This carrier holds a wet cloth under the tail of a round floor robot. Zero is the floor under the robot's centre; y back, z up, in mm.

- Cloth: 4 thick, a 162.5 radius cut off straight at y 48. It sticks to hook tapes 1 thick: one 290 x 8, four 30 x 14.
- Robot's underside: z 9.5 out to a radius of 135, then rising to z 20 at the edge. Slots at (±112, 72) and (±52, 124), 11.4 wide, each with a ledge behind it at z 17.
- Spring pockets at (±48, 91): 5.9 across up to z 15, then a 3.9 hole to z 17. Springs: 5 outside, 4.3 inside, pressing 2.4 N together.
- Water drips from x ±24 and ±72 at y 62.

The carrier must float 1.5 up and down, press evenly and climb 15 mm sills going forward. Owners pull it off by hand after each wet run. 300,000 a year.

Even pressure over a cloth 310 mm wide asks for a flat, stiff, light plate. I mould it in PC-ABS, which also stands the snapping.

- The plate lies on the cloth at z 4 and is 2.4 mm thick. A rim and ribs rise to z 8. Within the 135 radius that is exactly 1.5 mm under the robot, so the ribs and the rim's straight front are also the upper stop.
- The tapes lie flush in recesses 1 mm deep, so they do not hold the plate off the cloth.
- Four hooks rise through the slots and catch 1.5 mm above the ledges, which gives the downward float. Ramped 0.8 mm barbs let go at a pull; the strain is about 1.5 x 1.4 x 0.8 / 13.1² = 1%.
- Two 3.6 mm pegs run in the 3.9 mm holes and guide the float. Their 4.5 mm collars grip the springs, so that these stay on the plate when it comes off. At 4.3 mm they would only equal the springs' inside, and a spring could drop off when the plate is turned over; the 0.2 mm more stretches the end coil over the collar.
- Four 5 mm holes pass the water. They stand at y 63.5, 1.5 mm behind the drips, to leave a wall of 1.6 mm to the front tape's recess. Their width makes up for that: the widest outlet, of 1.6 mm, still lies over its hole with 0.2 mm to spare, which is about the plate's play.
- The front edge slopes at 33 degrees, so a sill lifts the plate.

The part in CadQuery (millimetres):

```python
"""Mop plate. It floats on two pegs and hangs from four hooks; its tapes lie flush, so that all of it bears on the cloth."""

import cadquery as cq

DRAFT = 1
SIDES = (1, -1)  # left, right
BODY_R = 162.5
UNDER_Z = 9.5
RAIL_Y, NOZZLES = 62, [(72, 1.6), (24, 1.2), (-24, 1.2), (-72, 1.6)]  # x, bore
MOP_Y, PAD_T, MOP_FACE_Z, MOP_FLOAT, MOP_CATCH_Z, TAPE_T = 48, 4, 6.4, 1.5, 17, 1
MOP_HOOKS, MOP_PEGS, MOP_PEG_D = [(s * x, y) for x, y in ((112, 72), (52, 124)) for s in SIDES], [(48, 91), (-48, 91)], 3.6
MOP_SPRING_D = 5
MOP_WIRE = 0.35


def both(*spots):
    """The spots and their mirror images across the centre line."""
    return [(s * x, y) for x, y in spots for s in SIDES]


def level(z):
    return cq.Workplane("XY", origin=(0, 0, z))


def segment(r, y, z):
    """The part of a disc that lies behind y, drawn at height z."""
    x = (r**2 - y**2) ** 0.5
    return level(z).moveTo(x, y).threePointArc((0, r), (-x, y)).close()


def tape_pocket(w, h, *spots):
    return level(PAD_T).pushPoints(spots).rect(w + 0.4, h + 0.4).extrude(TAPE_T).edges("|Z").fillet(1)


HOOK_WINDOW = (-5.3, 5.3, -0.12, 1.3)  # under the barb of a hook 10 wide
HOOK_RAMP, RAMP_FOOT = 1.1, 0.12  # the ramp starts this far below its ledge


def hook(width, root, catch, thick=1.3, barb=0.8, ramp=0):
    """A snap arm that stands on the y axis at height root; its barb points to +y and bears from height catch. With a ramp, a pull lets it go."""
    crest = catch + ramp
    side = [(-0.12, root), (0, catch), (barb, crest), (barb, crest + 0.5), (-0.3, crest + 2.6), (0.1 - thick, crest + 2.6), (-thick - 0.2, root)]
    arm = cq.Workplane("YZ").polyline(side).close().extrude(width, both=True)
    return arm.intersect(level(root).rect(width, 8).extrude(crest + 3 - root, taper=DRAFT))


MOP_TAPES, TAPE, FRONT_TAPE, FRONT_TAPE_Y = both((24, 140), (92, 104)), (30, 14), (290, 8), MOP_Y + 7.2
MOP_TOP, MOP_RAMP = UNDER_Z - MOP_FLOAT, 33


def mop_ramp():
    """What lies under the slope on which the plate climbs a sill."""
    edge = MOP_Y + 1.5
    return (
        cq.Workplane("YZ")
        .moveTo(edge, PAD_T)
        .polarLine(12, 180 - MOP_RAMP)
        .lineTo(edge - 12, PAD_T)
        .close()
        .extrude(BODY_R, both=True)
    )


plate = segment(BODY_R - 2, MOP_Y - 5, PAD_T).extrude(MOP_TOP - PAD_T, taper=20)
plate = plate.cut(mop_ramp())
rib_h = MOP_TOP - MOP_FACE_Z
plate = plate.cut(segment(BODY_R - 6, MOP_Y + 1.5, MOP_FACE_Z).extrude(rib_h))

ribs = (
    level(MOP_FACE_Z)
    .pushPoints([(x, (MOP_Y + BODY_R) / 2) for x in (-96, -36, 0, 36, 96)])
    .rect(1.6, BODY_R - MOP_Y)
    .extrude(rib_h)
)
ribs = ribs.union(level(MOP_FACE_Z).pushPoints([(0, 96), (0, 132)]).rect(2 * BODY_R, 1.6).extrude(rib_h))
plate = plate.union(ribs.intersect(level(MOP_FACE_Z).circle(BODY_R - 5).extrude(rib_h)))

r, collar, tip = MOP_PEG_D / 2, MOP_SPRING_D / 2 - MOP_WIRE + 0.1, MOP_CATCH_Z + 0.9  # the collar is 0.2 wider than the spring's inside, and grips its end coil
peg = (
    cq.Workplane("XZ")
    .polyline([(0, MOP_FACE_Z), (collar, MOP_FACE_Z), (collar, MOP_FACE_Z + 1), (r + 0.05, MOP_TOP), (r - 0.05, tip - 0.5), (r - 0.45, tip), (0, tip)])
    .close()
    .revolve(360, (0, 0, 0), (0, 1, 0))
)
for x, y in MOP_PEGS:
    plate = plate.union(peg.translate((x, y, 0)))

plate = plate.cut(tape_pocket(*TAPE, *MOP_TAPES))
plate = plate.cut(tape_pocket(*FRONT_TAPE, (0, FRONT_TAPE_Y)))
plate = plate.cut(
    level(PAD_T).pushPoints([(x, RAIL_Y + 1.5) for x, _ in NOZZLES]).circle(2.5).extrude(MOP_TOP - PAD_T)
)

x0, x1, y0, y1 = HOOK_WINDOW
window = level(PAD_T).center((x0 + x1) / 2, (y0 + y1) / 2).rect(x1 - x0, y1 - y0).extrude(MOP_FACE_Z - PAD_T)
arm = hook(10, MOP_FACE_Z, MOP_CATCH_Z + MOP_FLOAT - RAMP_FOOT, ramp=HOOK_RAMP)
for x, y in MOP_HOOKS:
    plate = plate.cut(window.translate((x, y, 0))).union(arm.translate((x, y, 0)))

result = plate
```
